This is the upper half of a toy quadcopter's body. It clamps four arms onto a lower tray and carries the canopy. Datum: craft centre on the ground, nose to -y.
- Tray: rim at z = 17.2, 38 x 48 mm, corners cut at 45°, 22.1 mm from the centre. Its wall openings are open upward; close them above these heights: at +x, 10.4 wide at y = 0, z 14.3; rear, 8.4 at x = 0, 15.4; at -x, 5.6 at y = 4.4, 14.8; front, 3.4 at x = 0, 14.7. These widths are at the sills, at z = 11.8, 12.2, 12.2 and 11.1 in the same order; from there up each side leans out by 1°.
- Arms: 5.8 mm round, on the diagonals at z = 17.2, ending 16.6 mm from the centre. Each has wings 0.7 mm above its axis, with 1.4 mm screws 25 mm out, 5 mm to each side.
- Canopy: 3 mm pegs along x at y = 1, z = 39.6, heads at x = ±22.3, with barbs that catch 4.5 mm under the heads; rim at z = 35.5, about 23 mm out on each side.
- Foam on a sensor at (15.6, 6.9), pressed down to z = 15.
- Plugs and lead loops rise through the middle, the motors' leads up to 15.2 mm out on the diagonals. The battery's plug, 2.6 x 5 mm, rises at (-14.9, -5.9), its leads within 8 mm of x = 0 from y = -18 back, and a 0.6 mm aerial at (-5.4, 15.9).

One arm may bring 0.21 N m. We need 100,000 a year.

The frame is a thin lid that must clamp hard at four places and reach up to the canopy at two. I mould it in PA6, which stands knocks at walls of 0.7 to 0.9 mm.

Half-round saddles, about 0.7 mm thick, fit the arms with 0.025 mm of play. Ears of 0.9 mm lie on the arms' wings and take the screws, so each arm is held against bending and twist. Ribs under the deck bear on the arms' inner ends.

The deck, at z = 20.3 to 21, ties the walls together. Its large hatch lets the plugs and lead loops through. A small block under it presses on the sensor's foam.

Tabs hang from the wall into the tray's openings with 0.1 mm of play; they close the upper part of each and locate the frame.

A cheek on each side, 1.3 mm thick at its foot and 0.9 mm at the peg, rises to a boss with a 3.1 mm hole. Ledges before and behind each boss carry the canopy's rim and keep it from rocking. Bosses, holes and ledges need a slide on each side of the mould.

The model, in build123d:

```python
"""Frame. The tray under it is called the belly cover here; left and right are as seen by someone who faces the nose."""

import functools
import math
from build123d import *

ROTOR_PITCH = 111
DIAGONAL = ROTOR_PITCH / math.sqrt(2)
CORNERS = {  # heading of the arm toward the body; the other two numbers belong to the rotor and are not used here
    "front left": (45, 1, 2.5), "front right": (135, -1, 54), "rear right": (225, 1, 47), "rear left": (315, -1, 108)}
DRAFT = 1
LEAN = math.tan(math.radians(DRAFT))
PLAY = 0.1
LEAD_IN = 0.3
CLEAR_D = 1.6
ARM_Z, ARM_D, ARM_END = 17.2, 5.8, 61.9
ROOT_R, WING_Y, WING_D, WING_T = 25, 5, 3.6, 0.7  # a screw on each side of the arm's root passes through frame and arm into the tray
ROOT_X = DIAGONAL - ROOT_R
BODY_X, BODY_Y, BODY_CORNER, BODY_ROUND, BODY_TOP, BODY_WALL, BODY_DRAFT = 19, 24, 31.3, 3, 25, 0.7, 0.6
BODY_LEAN = math.tan(math.radians(BODY_DRAFT))
DECK_Z, DECK_T, POST_CORE_D = 20.3, 0.7, 1.8
HATCH = ((13.4, 10), (3, 20.4))
HATCH_NOTCHES = (((-16.8, -9.2), (-12, -2.6)), ((-8.6, -18.6), (8.6, -12)))  # round the cell's plug, and round its leads
SADDLE_R, SADDLE_WALL, SADDLE_EAR_T = 29, 0.75, 0.9
CHEEK_W, CHEEK_T, TOWER_R, TOWER_RIB_T, TOWER_RIB_L, TOWER_RIB_Y = 20.6, 0.9, 3.4, 0.7, (3, 0.8), 2.6
RESTS, REST_W, REST_T, REST_Z = ((23.4, -6), (23.7, 8)), 3, 0.8, 35.45  # the canopy's rim stands on these ledges
WEB_T = 0.8
BOARD_Z, BOARD_T = 11.8, 0.8
BOARD_TOP = BOARD_Z + BOARD_T
PAD_ROUND = 1
LAMP_Y = 4.4  # of the two charge lamps, which look out on the left
BARO_AT, BARO_H, BARO_FOAM, BARO_SQUEEZE = (15.6, 6.9), 0.95, (3.6, 4, 2), 0.55  # a block under the deck presses the foam on the barometer's vent
BARO_BLOCK_Z = BOARD_TOP + BARO_H + BARO_FOAM[2] - BARO_SQUEEZE
PORTS = (  # heading, place along the wall, width, sill, top of the opening: switch, charging socket, charge lamps, headlight
    (0, 0, 10.4, BOARD_Z, 14.3), (90, 0, 8.4, 12.2, 15.4), (180, -LAMP_Y, 5.6, 12.2, 14.8), (270, 0, 3.4, 11.1, 14.7))
SKIN = 0.25
PEG_X = 22.3
PEG_Y = 1
PEG_Z = 39.6
PEG_SEAT_LEAN = 2
PEG_BOSS_D = 4.8
PEG_D = 3
PEG_L = 4.5


def polar(radius, angle):
    return radius * math.cos(math.radians(angle)), radius * math.sin(math.radians(angle))


def both_sides(half):
    """An outline that is symmetric about x = 0, from its right half."""
    return [*half, *((-x, y) for x, y in reversed(half) if x)]


def outline(points, plane=Plane.XY, radius=0):
    with BuildSketch(plane) as sketch:
        with BuildLine():
            Polyline(*points, close=True)
        make_face()
        if radius:
            fillet(sketch.vertices(), radius)
    return sketch.sketch


def level(z):
    return Plane.XY.offset(z)


def arch(x, width, top, foot):
    """The round-backed section of a saddle or its hollow, flat at its foot."""
    radius = width / 2
    spring_y, spring_z = polar(radius, DRAFT)
    spring_z += top - radius
    foot_y = spring_y + (spring_z - foot) * LEAN
    with BuildSketch(Plane.YZ.offset(x)) as sketch:
        with BuildLine():
            Polyline((-spring_y, spring_z), (-foot_y, foot), (foot_y, foot), (spring_y, spring_z))
            ThreePointArc((spring_y, spring_z), (0, top), (-spring_y, spring_z))
        make_face()
    return sketch.sketch


def arm_arch(x, grow, foot):
    """An arch that clears the arm by so much."""
    return arch(x, ARM_D + 2 * grow, ARM_Z + ARM_D / 2 + grow, foot)


def post(at, diameter, start, end):
    """A drafted round post that has this diameter at its free end."""
    with BuildPart() as part:
        with BuildSketch(level(end)):
            with Locations(at):
                Circle(diameter / 2)
        extrude(amount=start - end, taper=-DRAFT)
    return part.part


WINGS = [(ROOT_X, side * WING_Y) for side in (-1, 1)]


def wing_plan(z, grow=0):
    """Across the arm's root, round its two screws."""
    with BuildSketch(level(z)) as sketch:
        with Locations((ROOT_X, 0)):
            SlotCenterToCenter(2 * WING_Y, WING_D + 2 * grow, rotation=90)
    return sketch.sketch


HEADINGS = [heading for heading, _, _ in CORNERS.values()]
UNITS = [Location(polar(DIAGONAL, heading + 180), heading) for heading in HEADINGS]
DECK_TOP = DECK_Z + DECK_T
SADDLE_X, EAR_SEAT_Z = DIAGONAL - SADDLE_R, ARM_Z + WING_T + SADDLE_EAR_T
WALL_X = DIAGONAL - BODY_CORNER / math.sqrt(2)  # where an arm enters the body
SOCKET_END = WALL_X + 2 * BODY_WALL


def body_plan(z, inset=0):
    x, y, corner = BODY_X - inset, BODY_Y - inset, BODY_CORNER - inset * math.sqrt(2)
    return outline(both_sides([(corner - y, -y), (x, x - corner), (x, corner - x), (corner - y, y)]), level(z), BODY_ROUND - inset)


def peg_plane(side, depth=0, lean=0):
    """Across a peg, so far under its head; leaning, it lies along the canopy's seat."""
    out, up = polar(1, lean)
    return Plane((side * (PEG_X - depth), PEG_Y, PEG_Z), x_dir=(0, side, 0), z_dir=(side * out, 0, up))


def frame_hatch(z):
    with BuildSketch(level(z)) as hatch:
        add(outline(both_sides([(x, -y) for x, y in HATCH[::-1]] + list(HATCH))))
        for (x0, y0), (x1, y1) in HATCH_NOTCHES:
            add(outline([(x0, y0), (x1, y0), (x1, y1), (x0, y1)], radius=1))
    return hatch.sketch


def port_block(port, foot, play, near, far):
    """Fills a port of the belly cover's wall from this height to the seam, less its play, between two depths under the wall's outer face."""
    heading, place, width, sill, _ = port
    face = BODY_Y if heading % 180 else BODY_X
    section = both_sides([(width / 2 - play + (z - sill) * LEAN, z) for z in (foot, ARM_Z)])
    with BuildPart() as block:
        extrude(outline([(place + y, z) for y, z in section], Plane.YZ.offset(face - far)), far - near, dir=(1, 0, 0))
    return block.part.rotate(Axis.Z, heading)


def half_saddle(side, grow, start, end):
    """The upper (1) or lower (-1) half of an arm's socket, or its hollow, in the arm's frame."""
    with BuildPart() as half:
        extrude(arm_arch(start, grow, ARM_Z), end - start, dir=(1, 0, 0))
        if side < 0:
            mirror(about=level(ARM_Z), mode=Mode.REPLACE)
    return half.part


def saddle_room(side):
    """What an arm's root and its wings take out of the frame (1) or the belly cover (-1)."""
    with BuildPart() as room:
        add(half_saddle(side, PLAY / 4, SADDLE_X - 1, ARM_END + 1))
        extrude(wing_plan(ARM_Z, PLAY), side * WING_T)
    return room.part


def peg_hole(side):
    """With a lead-in for the barbs."""
    with BuildPart() as hole:
        bore_r = PEG_D / 2 + PLAY / 2
        section = [(0, -PEG_L - 1), (bore_r, -PEG_L - 1), (bore_r, 2 - PEG_L), (bore_r + PLAY / 2, -SKIN - 2 * LEAD_IN), (bore_r + LEAD_IN, -SKIN), (bore_r + LEAD_IN, 1), (0, 1)]
        revolve(outline(section, Plane.XZ), Axis.Z)
    return hole.part.moved(peg_plane(side).location)


def barometer_core():
    return post(BARO_AT, POST_CORE_D, DECK_TOP + PLAY, BARO_BLOCK_Z + DECK_T)


def frame_side():
    """The cheek on the right: it carries the boss for a canopy peg, and a ledge before and behind it that keep the canopy from rocking."""
    with BuildPart() as cheek:
        for rows in (((DECK_TOP, CHEEK_W, 0), (REST_Z, CHEEK_W - 1, 0)), ((REST_Z, 3 * TOWER_R, PEG_Y), (PEG_Z + TOWER_R, 2 * TOWER_R, PEG_Y))):
            for z, width, y in rows:
                outer = BODY_X - (z - ARM_Z) * BODY_LEAN
                inner = BODY_X - CHEEK_T - (PEG_Z - ARM_Z + PEG_Z - z) * BODY_LEAN
                with BuildSketch(level(z)):
                    with Locations(((outer + inner) / 2, y)):
                        Rectangle(outer - inner, width)
            loft()
        for y in (PEG_Y - TOWER_RIB_Y, PEG_Y + TOWER_RIB_Y):
            for z, length in zip((DECK_TOP, PEG_Z), TOWER_RIB_L):
                with BuildSketch(level(z)):
                    with Locations((BODY_X - CHEEK_T, y)):
                        Rectangle(length + LEAD_IN, TOWER_RIB_T + 2 * (PEG_Z - z) * BODY_LEAN, align=(Align.MAX, Align.CENTER))
            loft()
        for x, y in RESTS:
            with BuildSketch(Plane.YZ.offset(x)):
                with Locations((y, REST_Z - PLAY / 2)):
                    Rectangle(REST_W, REST_T, align=(Align.CENTER, Align.MAX))
            extrude(amount=BODY_X - CHEEK_T / 2 - x, taper=-BODY_DRAFT)
        with BuildPart(mode=Mode.PRIVATE) as boss:
            with BuildSketch(peg_plane(1)):
                Circle(PEG_BOSS_D / 2)
            extrude(amount=BODY_X - CHEEK_T / 2 - PEG_X, taper=-DRAFT)
            split(bisect_by=peg_plane(1, SKIN + PLAY + PLAY / 2, PEG_SEAT_LEAN), keep=Keep.BOTTOM)
        add(boss.part)
        add(peg_hole(1), mode=Mode.SUBTRACT)
    return cheek.part


def ear_outline(z):
    """The frame's ear over an arm's wings, which runs into the wall."""
    with BuildSketch(level(z)) as sketch:
        add(wing_plan(0))
        with Locations((ROOT_X, 0)):
            Rectangle(SOCKET_END - ROOT_X, 2 * WING_Y + WEB_T, align=(Align.MIN, Align.CENTER))
    return sketch.sketch


def frame_cradle():
    """Two ribs under the deck and a third across them, which bears on the arm's end, in the arm's frame."""
    start, width = WALL_X + BODY_WALL / 2, ARM_D + PLAY
    with BuildPart() as cradle:
        with BuildSketch(level(ARM_Z)):
            with Locations((start, 0)):
                Rectangle(ARM_END - LEAD_IN - start, width + 2 * SADDLE_WALL, align=(Align.MIN, Align.CENTER))
        extrude(amount=DECK_Z - ARM_Z, taper=-BODY_DRAFT)
        with BuildSketch(level(DECK_Z)):
            with Locations((start + BODY_WALL, 0)):
                Rectangle(ARM_END - LEAD_IN - WEB_T - BODY_WALL - start, width, align=(Align.MIN, Align.CENTER))
        extrude(amount=ARM_Z - DECK_Z, taper=-BODY_DRAFT, mode=Mode.SUBTRACT)
    return cradle.part


@functools.cache
def make_frame():
    with BuildPart() as frame:
        # wall, and the upper half of each arm's socket with an ear over the arm's wings
        extrude(body_plan(ARM_Z), BODY_TOP - ARM_Z, taper=BODY_DRAFT)
        with Locations(*UNITS):
            add([half_saddle(1, SADDLE_WALL, SADDLE_X, SOCKET_END), extrude(ear_outline(ARM_Z + WING_T), SADDLE_EAR_T, mode=Mode.PRIVATE)])
        # deck; the plugs are reached through its hatch
        extrude(body_plan(DECK_TOP, BODY_WALL + 2 * PLAY), BODY_TOP - DECK_TOP, taper=-BODY_DRAFT, mode=Mode.SUBTRACT)
        extrude(body_plan(DECK_Z, BODY_WALL + PLAY / 2), ARM_Z - DECK_Z, taper=-BODY_DRAFT, mode=Mode.SUBTRACT)
        extrude(frame_hatch(DECK_Z), DECK_T, mode=Mode.SUBTRACT)
        with Locations(*UNITS):
            add(frame_cradle())
            add(saddle_room(1), mode=Mode.SUBTRACT)
            with Locations(*((*at, EAR_SEAT_Z) for at in WINGS)):
                Hole(CLEAR_D / 2, SADDLE_EAR_T)
        with BuildSketch(level(BARO_BLOCK_Z)):
            with Locations(BARO_AT):
                RectangleRounded(BARO_FOAM[0] - 2 * LEAD_IN, BARO_FOAM[1] - 2 * LEAD_IN, PAD_ROUND)
        extrude(amount=DECK_Z - BARO_BLOCK_Z, taper=-DRAFT)
        add(barometer_core(), mode=Mode.SUBTRACT)
        # tabs close the belly cover's ports from above, and locate the frame on it
        add([port_block(port, port[-1], PLAY, 0, BODY_WALL) for port in PORTS])
        add([frame_side(), mirror(frame_side(), Plane.YZ, mode=Mode.PRIVATE)])
    return frame.part


result = make_frame()
```
